Cross wall for each end of a pallet shuttle; 600 yearly. Positions (x from middle, seen from outside; z from belly).

- Stands on a floor tongue 770 wide, z 3. Cover z 158, on M5 at x ±455; skirts x ±497, on M4 at z 55, 140. Rails need z 35 clear beyond the foot.
- Guide rollers, 50 across: axes x ±407 to ±413, 18 outside the face; blocks on M8 at ±385, ±435, z 45; 0.86 kN sideways each.
- Lengthwise plates, 10 thick, x ±205, ±405: tabs 25 high, z 72, 112.
- Lowered bars x ±270: 105 wide at z 158; aprons 95 wide to z 120.
- End panel: M6 (±365, 20), (±365, 132).
- M4: junction box (-165, 19), (-165, 131); antenna (-127, 22), (-93, 22); laser (0, 75), (0, 105); bracket (93.5, 121), (93.5, 139).
- M3: sensors (-70.7, 109), (-45.3, 109), (-484.7, 48), (-459.3, 48); display (±38, 40).
- Leads: 20 at (-178, 75); 12 at (-100, 75), (-110, 22). Two more, 4 thick, come from sensors on the outer lengthwise plates and are laid in from above at (±415.5, 149).

Everything here meets one plane, so the wall is a single 10 mm S235 plate, laser-cut, with the small holes drilled and tapped.

The outline has a foot 770 mm wide and steps out to 994 mm at z = 35, over the rails. With a roller at its narrowest setting, the foot's corner is √(22² + 18²) = 28.4 mm from the axis, which leaves 3.4 mm beside the 25 mm radius.

Each bar gets a stepped notch: 111 mm wide and 4 deep for the bar, then 101 mm wide down to z = 118 for its apron. That gives 3 mm at the sides and 2 mm below the apron.

Slots of 10.7 x 25.2 mm locate the four lengthwise plates for welding. The thickness also takes M5 threads in the top edge for the covers and M4 threads in the ends for the skirts. Outside the side plates, a window of 52 x 64 mm lightens each wing.

The slots' width allows for thick stock: hot-rolled 10 mm plate may be 10.5 mm thick, and its tabs miss a 10.2 mm slot by 0.3 mm. The slots are therefore 0.2 mm wider than the thickest lengthwise plate, which is 10.7 mm for such a plate. Before each batch of walls is cut, the lengthwise plates are measured and `LONG_PLATE` in the program is set to the thickest.

The part in CadQuery (millimetres):

```python
"""Bulkhead, lying on its inner face: y here is the brief's z, and the outer face is up."""

import cadquery as cq

WIDTH, HEIGHT = 1000, 160
STEP_H = 35
BRUSH = 0.3
PLATE, SHEET, COVER, SLAB = 10, 3, 2, 20  # stock thicknesses
DECK = HEIGHT - COVER  # top of the chassis
COVER_SLOT_X = -58
BAR_X, BAR_W = 270, 105
LASER_Z = 90
DISPLAY_Z = 33
GAP_X = 68
BULKHEAD_Y, SIDE_X, PARTITION_X, RIB_Y = 492, 400, 200, 180  # inner faces; the ribs' middle
FLANK_X = SIDE_X + PLATE
SKIRT_X = WIDTH / 2 - SHEET
TAB = 25
TAB_Z = (72, 112)
TAB_PLAY = 0.2
LONG_PLATE = 10.5  # the thickest lengthwise plate; set it to the measured batch before the walls are cut
PAN_TONGUE = 770
WINDOW_R = 10
COVER_SCREWS = [(416, RIB_Y), (455, BULKHEAD_Y + PLATE / 2)]  # on a rib, on a bulkhead
SKIRT_SCREW_Z = (55, 140)
PANEL_POSTS = [(s * 365, z) for s in (-1, 1) for z in (20, 132)]
PITCH = {4: 0.7, 5: 0.8}  # ISO metric coarse
CORE = {4: 3.3, 5: 4.2}
CLEAR = {4: 4.5, 6: 6.6}
GUIDE_ROLLER_X = 410
ROLLER_BLOCK_SCREWS = 50
THROW = 20
STROKE = 2 * THROW
APRON_W, APRON_H = 95, STROKE - COVER  # shuts the gap under a raised bar, out to its ends
DISPLAY_DROP = 3
DISPLAY_HOLES = [(s * 38, 10) for s in (-1, 1)]
EYE, EYE_HOLES = (31, 16, 11), [(-12.7, -3), (12.7, -3)]
EYE_Z = DECK - 1 - EYE[1] / 2
EYE_HOLE_Z = EYE_Z + EYE_HOLES[0][1]
POSITION_Z = 112  # leaves the fingers room under the cover's slot
LIMIT_X, LIMIT_Z = -472, 45  # it looks down at the rail, for the holes that mark the lane's ends
GAP_Z = 130
LASER_HOLES = 30
BRACKET_SCREWS = [(20, -9), (20, 9)]
ANTENNA_X, ANTENNA_Z, ANTENNA_SCREWS = -110, 22, 34  # flush with the belly, outside the steel
JUNCTION_AT = (-165, 75)
JUNCTION_SCREWS = 112
PORTS_RIGHT = {"display": 35, "panel": 55, "position": 75, "laser": 95, "gap": 115}
TRUNK_X = -178
POSITION_LEAD_X = -100
GROMMET_D = 12


def mirrored(half):
    """A whole outline from its right half."""
    return [*half, *[(-x, y) for x, y in reversed(half)]]


def tapped(body, plane, points, size, depth):
    """Blind threads, with their cores drilled three pitches deeper."""
    face = cq.Workplane(plane)
    body = body.copyWorkplane(face).pushPoints(points).hole(size, depth)
    return body.copyWorkplane(face).pushPoints(points).hole(CORE[size], depth + 3 * PITCH[size])


brushed = True

foot, cable = PAN_TONGUE / 2, EYE_HOLE_Z - 5  # the foot ends with the pan's tongue, clear of the guide rollers at their narrowest gauge
notch = mirrored([(BAR_W / 2 + 3, DECK), (BAR_W / 2 + 3, DECK - 4), (APRON_W / 2 + 3, DECK - 4), (APRON_W / 2 + 3, DECK - APRON_H - 2)])  # for bar and apron
outline = mirrored([(foot, SHEET), (foot, STEP_H), (SKIRT_X, STEP_H), (SKIRT_X, DECK),
                    (FLANK_X + 14, DECK), (FLANK_X + 14, cable), (FLANK_X, cable), (FLANK_X, DECK), *[(BAR_X + x, z) for x, z in notch]])

windows = (
    cq.Workplane("XY")
    .pushPoints([(s * (424 + 476) / 2, (64 + 128) / 2) for s in (-1, 1)])
    .rect(476 - 424, 128 - 64)
    .extrude(PLATE)
    .edges("|Z")
    .fillet(WINDOW_R)
)

plate = (
    cq.Workplane("XY")
    .polyline(outline)
    .close()
    .pushPoints([(s * (x + PLATE / 2), z) for s in (-1, 1) for x in (PARTITION_X, SIDE_X) for z in TAB_Z])
    .rect(LONG_PLATE + TAB_PLAY, TAB + TAB_PLAY)
    .extrude(PLATE)
    .cut(windows)
)

# Breaks the cut edges on both sides; the round holes come later and stay sharp
if brushed:
    plate = plate.faces("<Z or >Z").edges().chamfer(BRUSH)

# Round holes; a tapped one has the thread's size
holes = [
    (GROMMET_D, [(POSITION_LEAD_X, PORTS_RIGHT["position"]), (ANTENNA_X, ANTENNA_Z)]),
    (8, [(s * GUIDE_ROLLER_X + u * ROLLER_BLOCK_SCREWS / 2, STEP_H + SLAB / 2) for s in (-1, 1) for u in (-1, 1)]),
    (4, [(JUNCTION_AT[0], JUNCTION_AT[1] + s * JUNCTION_SCREWS / 2) for s in (-1, 1)]),
    (4, [(ANTENNA_X + s * ANTENNA_SCREWS / 2, ANTENNA_Z) for s in (-1, 1)]),
    (CLEAR[4], [(0, LASER_Z + s * LASER_HOLES / 2) for s in (-1, 1)]),
    (CLEAR[6], PANEL_POSTS),
    (20, [(TRUNK_X, JUNCTION_AT[1])]),
    (4, [(GAP_X + EYE[2] / 2 + x, GAP_Z + z) for x, z in BRACKET_SCREWS]),
    (3, [(COVER_SLOT_X + x, POSITION_Z + z) for x, z in EYE_HOLES] + [(LIMIT_X - x, LIMIT_Z - z) for x, z in EYE_HOLES]),
    (3, [(x, DISPLAY_Z - DISPLAY_DROP + z) for x, z in DISPLAY_HOLES]),
]
drills = cq.Workplane("XY")
for diameter, points in holes:
    drills = drills.pushPoints(points).circle(diameter / 2)
plate = plate.cut(drills.extrude(PLATE))

top = cq.Plane(origin=(0, DECK, PLATE / 2), xDir=(1, 0, 0), normal=(0, 1, 0))
plate = tapped(plate, top, [(s * COVER_SCREWS[1][0], 0) for s in (-1, 1)], 5, 12)
for s in (-1, 1):
    end = cq.Plane(origin=(s * SKIRT_X, 0, PLATE / 2), xDir=(0, 1, 0), normal=(s, 0, 0))
    plate = tapped(plate, end, [(z, 0) for z in SKIRT_SCREW_Z], 4, 11)

result = plate
```
